The carriage of a painting robot contains an ordinary electric motor, so its box is flushed with air and held at least 50 Pa above the solvent-laden booth. Fitters reach the motor through a hatch in the front. Please design the lid.

All sizes are from the hatch's centre. The opening is 440 wide and 200 high with 20 mm corner radii, in a flat steel frame 540 × 291 and 10 mm thick. The frame has twelve M6 threads: five at 100 mm pitch along each of the lines 113 above and below centre, and one at 233 to either side. A rubber gasket, 1.3 mm thick when squeezed, lies between frame and lid. A front panel stands 57 mm ahead of the frame.

The lid comes off for service only. We build 150 machines a year with one each.

Air pressure is no load here: 50 Pa on the opening is about 4 N. What matters is that the lid stays flat between screws up to 118 mm apart, so that the gasket is pressed all the way round. I choose 6 mm plate for that stiffness.

Aluminium 6061-T6 keeps the lid near 2 kg, light enough to hold in one hand, and needs no paint.

The outline is 488 × 248 mm with 44 mm corner radii, so it overlaps the opening by 24 mm everywhere and leaves about 11 mm of metal outside the line of screws. The twelve holes are 6.6 mm, which lets the lid find its place without dowels. There are no bends, ribs or threads, so one laser cut makes the whole part.

The part in CadQuery (millimetres):

```python
"""Drive cover."""

import cadquery as cq

DRIVE_WINDOW = (440, 200, 20)  # the box's sealed hatch, behind the front panel
LAND = 24
COVER_T = 6
CLEARANCE = {6: 6.6}  # ISO 273 medium

width, height, radius = DRIVE_WINDOW

result = (
    cq.Workplane("XY")
    .rect(width + 2 * LAND, height + 2 * LAND)
    .extrude(COVER_T)
    .edges("|Z")
    .fillet(radius + LAND)
    .faces(">Z")
    .workplane(origin=(0, 0, COVER_T))
    .rarray((width - 2 * radius) / 4, height + LAND + 2, 5, 2)
    .hole(CLEARANCE[6])
    .faces(">Z")
    .workplane(origin=(0, 0, COVER_T))
    .rarray(width + LAND + 2, 1, 2, 1)
    .hole(CLEARANCE[6])
)
```
